This plate holds the tools of a stamping die's entry section upright against a hard plate; we need two a year. With x from the first station and y from the centre line, it carries 8 mm headed tools at x 0, 80, 320, 480, 560, y ±300; 24 mm guide pins at x 103, 431, y ±381; 70 x 32 vee punches at (160, ±283); pads 34 x 20 at (360, ±290) and 38 x 10 at (420, ±288), turned ±42°; and crosswise steels 20 x 540 at x 331 and 48 x 534 at x 440 and 520. Spools of 25 mm pass at x 178, 500, y ±372, and 40 mm springs at (260, ±55), (260, ±170), (135, ±345), (340, ±345). A moving plate comes within 34.5 mm of the hard plate, 60 mm post flanges stand at (12, ±443), the next plate holds pins at (559, ±381), and stripping pulls with 24 kN.

The steel at x 520 reaches to 544, while the next plate needs its pins at x 559, y ±381. So this plate ends at x 520 outside y ±330 and runs on as a tongue to x 580 inside it. The steel then sits whole in one window.

Pre-hardened 42CrMo4 needs no quench after machining, so the hole pattern stays true. It is milled, drilled and ground, and the windows are wire cut with 0.01 mm of play a side and 3.5 mm corners. At 30 mm thick it stays 4.5 mm clear of the moving plate.

Headed tools load from behind into 5 mm deep counterbores, which the hard plate closes. Eight M12 screws from the front share the 24 kN, 3 kN each. Two 12.025 mm holes slip over dowels. Two M12 threads at (300, ±240) serve to jack the plate off and lift it. The corners are cut away round the posts.

CAD program (build123d, mm):

```python
"""Entry punch plate. z runs toward the strip from the back of the hard plate, which is 16 thick."""

from collections import namedtuple
from math import cos, radians, sin
from build123d import *

def both(points):
    """Each place on both sides of the strip's centre line."""
    return [(x, side * y) for x, y in points for side in (1, -1)]


def pair(x, y, angle=0):
    """A punch's place and angle, and those of its twin across the strip."""
    return [(x, y, angle), (x, -y, 180 - angle)]


def rect(w, h, x=0, y=0):
    return [(x - w / 2, y - h / 2), (x + w / 2, y - h / 2), (x + w / 2, y + h / 2), (x - w / 2, y + h / 2)]


def placed(points, x, y, angle):
    c, s = round(cos(radians(angle)), 9), round(sin(radians(angle)), 9)
    return [(x + u * c - v * s, y + u * s + v * c) for u, v in points]


BACKING_T, PLATE_T = 16, 30
PLATE_TOP = BACKING_T + PLATE_T
CUT, EMBOSS, SET = 1.5, 0.5, 0  # the tools' reach past the moving plate's face when the die is shut: through the strip and 1 into the die, into a groove, onto the strip
CORNER_R = 3.5
PLATE_PLAY = 0.01
CLEAR = {5: 5.5, 6: 6.6, 8: 9, 10: 11, 12: 13.5, 20: 22}  # ISO 273
CBORE = {5: 10, 8: 14, 10: 17, 12: 22}
CORE = {5: 4.2, 6: 5, 8: 6.8, 10: 8.5, 12: 10.2, 16: 14, 24: 21}  # tap drills
RUN_OUT = {5: 2.5, 6: 3, 8: 4, 10: 5, 12: 6, 24: 9}  # drilled beyond a blind thread
POST_Y, POST_X = 443, (12, 1328)
POST_OFFSET = 16  # one post, so that the die closes one way only
POSTS = [*both([(POST_X[0], POST_Y)]), (POST_X[1], POST_Y), (POST_X[1] + POST_OFFSET, -POST_Y)]
PITCH = 80
RIB_L = 534
CROWN_H = 6
PREFORM_W, PREFORM_H = 48, 2  # the middle of the crown, stretched into the strip before it is slit
VEE_X, CENTRE_SLIT_X, OUTER_SLIT_X = (PITCH * k for k in (2, 8, 9))  # between two parts
FLATTEN_X, PREFORM_X, SCORE_X, FORM_X, SETTER_X, RESTRIKE_X, LADDER_X, END_PAD_X, CUTOFF_X = (PITCH * (k + 0.5) for k in (4, 5, 6, 11, 12, 13, 15, 16, 17))
BEAD_X = FLATTEN_X - 29  # on the part's trailing flange
RELIEF_Y = 378
SEAMS = (SCORE_X, FORM_X)
RELIEF_W = 2 * (POST_Y - RELIEF_Y)
POST_RELIEFS = [rect(RELIEF_W, RELIEF_W, *p) for p in POSTS]
GUIDE_SEAT = 25  # the pin's running length passes freely through its press seat
GUIDE_HEAD = 28
HEAD_T = 5
GUIDES = both([(x, 381) for x in (103, 431, 559, 881, 987, 1448)])
SPOOLS = both([(x, 372) for x in (178, 500, 628, 824, 1059)] + [(1390, 356)])
SPOOL_D = 25
SPRING_HOLE = 40
SPRINGS = both([(x, y) for x in (260, 680) for y in (55, 170)] + [(1170, 140), (1330, 140), (1446, 235)])  # over the strip
SPRINGS += both([(x, 345) for x in (135, 340, 725, 775, 1020, *range(1156, 1301, 48))])  # near the spools, so the preload doesn't bow the strippers
PLATE_W, PLATE_GAP, TONGUE, TONGUE_W = 800, 0.5, 60, 660
PLATES = {"Entry": (-15, SCORE_X + TONGUE), "Middle": (SCORE_X + PLATE_GAP, FORM_X + TONGUE), "Exit": (FORM_X + PLATE_GAP, 1476)}
SHOULDERS = [[rect(2 * TONGUE, 2 * TONGUE, *p) for p in both([(x + TONGUE, TONGUE_W / 2 + TONGUE)])] for x in SEAMS]
BAYS = [[rect(2 * TONGUE, TONGUE_W + 2 * CORNER_R, x + PLATE_GAP)] for x in SEAMS]
NOTCHES = {"Entry": SHOULDERS[0], "Middle": BAYS[0] + SHOULDERS[1], "Exit": BAYS[1]}
FIXING_Y = 345
PLATE_SCREWS = [(x, y) for x in (30, 390, 680, 850, 1420) for y in (-FIXING_Y, 0, FIXING_Y)] + both([(562, 150), (1008, 150), (1100, FIXING_Y)]) + [(1185, 0)]
BACKING_SCREWS = both([(x, 200) for x in (70, 480, 610, 845, 1008, 1360)])  # they tie each backing plate to its punch plate
PLATE_SCREW_Z = PLATE_TOP - 13
DOWEL_D = 12
DOWELS = both([(x, FIXING_Y) for x in (230, 895, 1350)])
JACK_HOLES = both([(x, 240) for x in (300, 790, 1200)])  # M12 in the punch plates, over each unit's centre of mass, to jack and lift it
DOWEL_PLAY = 0.025
PUNCH_THREAD = {5: 12, 8: 17, 10: 17}
PILOT_D = 8
PILOT_HEAD = 11
PILOT_Y = 300
PILOTS = both([(PITCH * k, PILOT_Y) for k in (1, 4, *range(6, 11), *range(13, 19))])
PIERCERS = both([(0, PILOT_Y)])  # they pierce the pilot holes
HEADED_SEATS = [(GUIDES, GUIDE_SEAT, GUIDE_HEAD), (PILOTS + PIERCERS, PILOT_D + 2 * PLATE_PLAY, PILOT_HEAD)]  # in the punch plates
Punch = namedtuple("Punch", "outline places reach thread screws")
ROW, SLIT_W = both([(0, 75), (0, 225)]), 16  # screws from behind
PUNCHES = {
    "Vee punch": Punch([(0, -16), (35, 8), (29.5, 16), (0, -4), (-29.5, 16), (-35, 8)], pair(VEE_X, 283), CUT, 5, [(-18, 2.3), (18, 2.3)]),
    "Bead steel": Punch(rect(20, 540), [(BEAD_X, 0, 0)], 2 * EMBOSS, 8, ROW),
    "Tab flattener": Punch(rect(34, 20), pair(FLATTEN_X, 290), SET, 8, [(0, 0)]),
    "Long burr setter": Punch(rect(38, 10), pair(PREFORM_X - 20, 288, 42), SET, 5, [(0, 0)]),
    "Preform steel": Punch(rect(PREFORM_W, RIB_L), [(PREFORM_X, 0, 0)], PREFORM_H, 8, ROW),
    "Scoring steel": Punch(rect(PREFORM_W, RIB_L), [(SCORE_X, 0, 0)], PREFORM_H, 8, ROW),
    "Centre slit punch": Punch(rect(SLIT_W, 208), [(CENTRE_SLIT_X, 0, 0)], CUT, 8, both([(0, 70)])),
    "Outer slit punch": Punch(rect(SLIT_W, 180), pair(OUTER_SLIT_X, 187), CUT, 8, both([(0, 50)])),  # overlaps the centre slit and the vee
    "Short burr setter": Punch(rect(20, 10), pair(OUTER_SLIT_X - 24, 284, -45) + pair(OUTER_SLIT_X + 24, 284, 45), SET, 5, [(0, 0)]),
    "Form steel": Punch(rect(90, 552), [(FORM_X, 0, 0)], CROWN_H, 8, ROW),
    "Carrier pad": Punch(rect(90, 36), pair(FORM_X, 294), SET, 8, [(-25, 0), (25, 0)]),
    "Tab setter": Punch(rect(15, 29), pair(SETTER_X, 285), SET, 5, [(0, 0)]),
    "Restrike steel": Punch([(44, -270), (44, 270), (22, 286), (-22, 286), (-44, 270), (-44, -270), (-22, -286), (22, -286)], [(RESTRIKE_X, 0, 0)], CROWN_H, 8, ROW),
    "Neck pad": Punch(rect(44, 28), pair(RESTRIKE_X, 300), SET, 8, [(0, 0)]),
    "End pad": Punch(rect(54, 30), pair(END_PAD_X, 253), SET, 8, [(-10, 0), (10, 0)]),
    "Cutoff pad": Punch(rect(36, 66), pair(CUTOFF_X, 237), SET, 8, both([(0, 17)])),  # between it and the punch a bridge of the stripper clamps the part's flat end
    "Cutoff punch": Punch(rect(65, 10), pair(CUTOFF_X, 280), CUT, 5, [(-18, 0), (18, 0)]),  # its straight edge overruns the part into both vees
}
RUNG_PITCH = 10
RUNGS = 52
RUNG_Y = [(k - (RUNGS - 1) / 2) * RUNG_PITCH for k in range(RUNGS)]
WINDOWS = [placed(p.outline, *at) for p in PUNCHES.values() for at in p.places]
BLADE_W, BLADE_T = 24, 5
BLADE_HEAD = 30
BLADES = [(LADDER_X, y) for y in RUNG_Y]
SLOT_END = [(BLADE_W / 2 + PLATE_PLAY + out, s * (BLADE_T / 2 + PLATE_PLAY - inward)) for s in (-1, 1) for out, inward in ((0, 0.5), (0.3, 0.5), (0.3, 0))[::s]]
BLADE_SLOT = SLOT_END + placed(SLOT_END, 0, 0, 180)  # corners relieved for the wire's radius
BLADE_WAY, HEAD_WAY = (rect(w + 2, RUNGS * RUNG_PITCH + 4, LADDER_X) for w in (BLADE_W, BLADE_HEAD))
UP, DOWN = (Align.CENTER, Align.CENTER, Align.MIN), (Align.CENTER, Align.CENTER, Align.MAX)


def front(points, z):
    """Places at height z, as seen from the working face."""
    return [Location((p[0], p[1], z), (0, 0, p[2] if len(p) > 2 else 0)) for p in points]


def back(points, z):
    """Places at height z, as seen from the ram."""
    return [Location((x, y, z), (180, 0, 0)) for x, y in points]


def holes(places, d, depth):
    with Locations(*places):
        Cylinder(d / 2, depth, align=DOWN, mode=Mode.SUBTRACT)


def tapped(places, d, depth):
    holes(places, CORE[d], depth + RUN_OUT[d])
    holes(places, d, depth)


def rounded(outlines, z=0, play=0):
    """The outlines as one sketch at height z, with round corners."""
    with BuildSketch(Plane.XY.offset(z)) as s:
        for points in outlines:
            Polygon(*points, align=None)
        fillet(s.vertices(), CORNER_R)
        if play:
            offset(amount=play)
    return s.sketch


def pockets(outlines, z, depth, play=0):
    extrude(rounded(outlines, z, play), depth, dir=(0, 0, -1), mode=Mode.SUBTRACT)


def slab(span, width, z, thickness):
    with Locations((sum(span) / 2, 0, z)):
        Box(span[1] - span[0], width, thickness, align=UP)


unit = "Entry"

with BuildPart() as p:
    slab(PLATES[unit], PLATE_W, BACKING_T, PLATE_T)
    pockets(POST_RELIEFS + NOTCHES[unit], PLATE_TOP, PLATE_T)
    pockets(WINDOWS, PLATE_TOP, PLATE_T, PLATE_PLAY)
    pockets([HEAD_WAY], BACKING_T + HEAD_T, HEAD_T)
    with BuildSketch(), Locations(*BLADES):
        Polygon(*BLADE_SLOT, align=None)
    extrude(amount=PLATE_TOP, mode=Mode.SUBTRACT)
    for points, d in ((SPRINGS, SPRING_HOLE), (SPOOLS, SPOOL_D + 1), (DOWELS, DOWEL_D + DOWEL_PLAY), (JACK_HOLES, 12)):
        holes(front(points, PLATE_TOP), d, PLATE_T)
    for points, d, head in HEADED_SEATS:
        with Locations(*back(points, BACKING_T)):
            CounterBoreHole(d / 2, (head + 1) / 2, HEAD_T)
    with Locations(*front(PLATE_SCREWS, PLATE_TOP)):
        CounterBoreHole(CLEAR[12] / 2, CBORE[12] / 2, PLATE_TOP - PLATE_SCREW_Z)
    tapped(back(BACKING_SCREWS, BACKING_T), 8, PUNCH_THREAD[8])

result = p.part
```
